The ROV sits slightly stern-down, and I want 0.25 N or more of extra lift right at the stern, good for 100 m in sea water.

There is a space behind the aft crossbar, under the overhanging round stern of the main float. Take the bar's aft face, the centre line and the float's underside as datums. The bar is 8 mm high, with its middle 20.4 below the float. The bracket ahead of the bar has two 4.2 mm holes at 29.1 either side of centre, 27.5 below the float, for a nylon tie of 3.6 × 1.2. A second tie, 2.5 × 1, can come down from the float's groove. Go no further than 22 mm behind the bar.

Water flows past here and ropes hang close by. 100 a year; the crew should be able to cut it loose.

The lift sets the volume. With closed-cell PVC buoyancy foam of 200 kg/m³, 0.25 N needs at least 0.031 litres. It must be the grade sold for lasting service at 190 m: at 100 m the water presses with 1 MPa, which crushes soft closed-cell foams, and their lift goes with it. A block 57 wide, 48 high and 18 deep at the middle has about 0.038 and lifts 0.31 N.

The width comes from the bracket: with the tie's 1.2 mm thickness, its holes at ±29.1 put the strap flat against the block's sides. The front is flat to lie on the bar, and the top meets the float, which stops the block from rising. The back is a shallow arc with 9 mm corners, so ropes slide off.

A 5 mm cross hole takes the main tie, and a 3 mm hole higher up takes the second one. Only 1.5 mm of foam lies ahead of the larger hole. The float takes the lift, so this foam only holds the block forward against the water's drag, about 1.5 N at 1 m/s. Even if just 5 mm of it bears at each side, that is 0.05 MPa in shear, of the foam's 3 or so. But the tie must not be hauled tight.

It is routed standing on a foot of spare stock that is faced off afterwards. The foam's cells are closed, so I leave it unpainted.

The model, in CadQuery:

```python
"""Foam block. y = 0 is its front, on the bar's aft face, and y points forward; z = 0 is its foot, 48 below the float's underside."""

import cadquery as cq

SPACER_L = 16
FLOAT_Z = 169.5
FOAM_W, FOAM_H, FOAM_DEPTH, FOAM_SIDE, FOAM_CORNER, FOAM_EDGES = 57, 48, 18, 7, 9, (2, 4)
FOAM_TIES = [(-32, 142, 5), (-37.5, 155, 3)]  # y, z and diameter of the holes for the ties, in the vehicle's axes: there the bar's aft face is at y = -28 and the float's underside at z = 169.5
SADDLE_T = 8
SIDE_AFT = -SPACER_L - SADDLE_T
BAR_T = 4
FOAM_AT = (0, SIDE_AFT - BAR_T, FLOAT_Z - FOAM_H)

half = FOAM_W / 2
foam = (
    cq.Workplane("XY")
    .moveTo(half, -FOAM_SIDE)
    .lineTo(half, 0)
    .lineTo(-half, 0)
    .lineTo(-half, -FOAM_SIDE)
    .threePointArc((0, -FOAM_DEPTH), (half, -FOAM_SIDE))
    .close()
    .extrude(FOAM_H)
    .edges("|Z")
    .edges("<Y")
    .fillet(FOAM_CORNER)
)
for end, radius in zip(("<Z", ">Z"), FOAM_EDGES):
    foam = foam.faces(end).edges("not >Y").fillet(radius)
for y, z, d in FOAM_TIES:
    foam = foam.cut(
        cq.Workplane("YZ", origin=(-half, y - FOAM_AT[1], z - FOAM_AT[2])).circle(d / 2).extrude(FOAM_W)
    )

result = foam
```
